- One of four equal floats that carry a toy boat. The boat weighs 34 g and must also carry 20 g of decorations, set near its middle.
- The float centres form a rectangle, 140 mm across the boat and 130 mm along it.
- A wooden stick, 10 mm wide and 2 mm thick, is glued flat on top. Its tip ends over the float's centre. The stick's underside must stay above still water at full load.
- The whole boat must stay within 210 mm across and 200 mm along.
- A child glues it on by eye. It is used in tap water and stored wet.
- 400,000 a year.

Fully loaded, the boat weighs 54 g, so each float must displace 13.5 cm³ before the water reaches the stick. A disc 50 across and 8 thick holds 15.7 cm³. The boat then draws 4.3 mm empty and 54,000 / 7,850 = 6.9 mm loaded, which leaves 1.1 mm of dry foam under the stick.

With these centres the discs make the boat 190 mm wide and 180 long, inside both limits.

Closed-cell EVA foam takes up hardly any water and won't crack in the post. A ring knife cuts the disc from sheet in one stroke, so both faces stay flat for glue and no mould is needed. A round float has no right way round, so the child can't fit it askew.

CAD program (CadQuery, mm):

```python
"""Float."""

import cadquery as cq

FLOAT_D, FLOAT_T = 50, 8

result = cq.Workplane("XY").circle(FLOAT_D / 2).extrude(FLOAT_T)
```
